- Holds a cable tray behind a gantry beam; four brackets share the load.
- Datum: the beam's upright back face and the tray's underside.
- Tray: 144 mm wide, from 13 to 157 mm behind the beam, with holes for M6 screws 30 and 140 mm behind it.
- Beam: 8 mm wall that can be tapped. Nothing else is fixed to it within 100 mm below the tray.
- Load on each bracket: about 60 N from tray, cables and energy chain, centred 85 mm behind the beam.
- The tray may already be in place when the bracket's screws need tightening.
- 80 a year.

The 13 mm gap between beam and tray settles which way the bracket faces. A leg rising into it would fill 4 mm, and an M8 head another 8 mm, so no key could get in. I let the fixing leg hang below the tray, where both screws stay in reach.

It is a simple angle, laser-cut and folded from 4 mm S235, 60 mm wide. The level leg is 160 mm long and so supports the tray's full width. It has 6.6 mm holes at 30 and 140 mm for the tray. The hanging leg is 60 mm long, with two 9 mm holes 34 mm apart and 40 mm down.

At the bend 60 N x 85 mm gives 5,100 N mm. On a 60 x 4 mm section that is 32 MPa, so the bracket needs no rib. The piece is small enough to tumble, which takes the sharp edges off before painting.

The model, in build123d:

```python
"""Tray bracket, drawn upside down: z runs down from the tray's underside, y runs back from the beam's back face."""

from build123d import *

UP, DOWN, FRONT, BACK, RIGHT, LEFT = (0, 0, 1), (0, 0, -1), (0, -1, 0), (0, 1, 0), (1, 0, 0), (-1, 0, 0)
HANGING = (Align.CENTER, Align.CENTER, Align.MAX)


def both(size, middle=0):
    return middle - size, middle + size


def grid(xs, ys, z):
    return [(x, y, z) for x in xs for y in ys]


CLEAR = {4: 4.5, 5: 5.5, 6: 6.6, 8: 9, 10: 11, 12: 13.5, 16: 17.5}
BEAM_D = 180
SHEET_T, SHEET_R = 4, 4
CHAIN_Y = 175
TRAY_T = 2
TRAY_HOLES = grid(both(600), both(55), TRAY_T)
PERCH_W, PERCH_LEG = 60, (60, 160)  # tray bracket
PERCH_HOLES = [(x, SHEET_T, 40) for x in both(17)]
PERCH_TRAY_HOLES = [(0, CHAIN_Y - BEAM_D / 2 + y, 0) for _, y, _ in TRAY_HOLES[:2]]


def at(x, y, z, facing=UP, turn=0):
    """A place whose z points along facing."""
    across = {BACK: LEFT, RIGHT: BACK, LEFT: FRONT}.get(facing, RIGHT)
    return Location(Plane((x, y, z), across, facing)) * Rot(0, 0, turn)


def on(places, points, facing=UP):
    """The points of a piece, on each of its copies."""
    return [place * at(*point, facing) for place in places for point in points]


def drilled(points, d, depth, facing=UP):
    with Locations(*on([Location()], points, facing)):
        Cylinder(d / 2, depth, align=HANGING, mode=Mode.SUBTRACT)


def bent_angle(width, legs):
    """Section of a sheet angle along x: the first leg rises along z, the second lies along y."""
    with BuildSketch(Plane.YZ.offset(-width / 2)) as section:
        Polygon((0, 0), (legs[1], 0), (legs[1], SHEET_T), (SHEET_T, SHEET_T), (SHEET_T, legs[0]), (0, legs[0]), align=None)
        fillet(section.vertices().sort_by_distance((SHEET_T, SHEET_T, 0))[0], SHEET_R)
        fillet([v for v in section.vertices() if abs(v.X) + abs(v.Y) < 0.01], SHEET_R + SHEET_T)
    return section.sketch


with BuildPart() as part:
    extrude(bent_angle(PERCH_W, PERCH_LEG), PERCH_W)
    drilled(PERCH_HOLES, CLEAR[8], SHEET_T, BACK)
    drilled(PERCH_TRAY_HOLES, CLEAR[6], SHEET_T, DOWN)

result = part.part
```
